Satellite antennas stand above the lid of an outdoor robot. This part holds one antenna up from a 5 mm flange plate.
- Antenna: 0.4 kg, with a 5/8-11 UNC socket 19 mm deep in a flat base.
- Its cable plug sits 30 mm off the axis and hangs 15 mm below the base. Directly under it a cable gland rises 17 mm above the flange plate. The coax needs at least 25 mm between them.
- From below, an M6 countersunk screw reaches 11 mm above the plate and clamps with 6 kN.
- A knock of 100 N on the antenna's rim, 34 mm above its base, must not rock it.
- Antenna base no more than 70 mm above the plate.
- 600 a year, for sun and rain.

Plug, gland and coax need 15 + 17 + 25 = 57 mm, so the shoulder that carries the antenna is 60 mm up.

The knock then acts 94 mm above the plate and makes 9.4 N m. A 22 mm bar with its edge chamfered seats on a ring 21 mm across, which stays shut to about 17 N m under the M6 screw. The same diameter leaves a shoulder 2.5 mm wide round the UNC thread for the antenna's base.

The stud is 16 mm long, so it ends 3 mm short of the socket's floor and the antenna tightens on the shoulder. Its first 4 mm are necked to 12.5 mm, below the thread's root, to let the tool run out. The M6 thread below is 14 mm deep.

All of this is round, so it is turned from 6061 bar, then anodised.

The model, in FreeCAD:

```python
"""Antenna post."""

import FreeCAD as App
import Part
from FreeCAD import Vector

PITCH = {3: 0.5, 4: 0.7, 5: 0.8, 6: 1, 8: 1.25}
EDGE = 0.5  # lead-in on turned pieces
POST_D, POST_H = 22, 60
UNC_D = 15.875
UNC_L = 16
AXLE_TAP = 14


def half_section(outer, inner):
    """The sketch that a turned piece is revolved from."""
    points = [Vector(r, 0, z) for r, z in outer + inner[::-1]]
    return Part.Face(Part.makePolygon(points + points[:1]))


def drill_depth(size, depth):
    return round(depth + 3 * PITCH[size], 1)


def tapped(size, depth):
    """(radius, z) along a blind tapped hole with the drill's point, from the foot up."""
    d, drill = size - PITCH[size], drill_depth(size, depth)
    return [(size / 2, 0), (size / 2, depth), (d / 2, depth), (d / 2, drill), (0, drill + 0.3 * d)]


POST = [
    (POST_D / 2 - EDGE, 0),
    (POST_D / 2, EDGE),
    (POST_D / 2, POST_H - EDGE),
    (POST_D / 2 - EDGE, POST_H),
    (12.5 / 2, POST_H),
    (12.5 / 2, POST_H + 4),
    (UNC_D / 2 - EDGE, POST_H + 4),
    (UNC_D / 2, POST_H + 4 + EDGE),
    (UNC_D / 2, POST_H + UNC_L - EDGE),
    (UNC_D / 2 - EDGE, POST_H + UNC_L),
    (0, POST_H + UNC_L),
]

post = half_section(POST, tapped(6, AXLE_TAP)).revolve(Vector(0, 0, 0), Vector(0, 0, 1), 360)

result = post
Part.show(result)
```
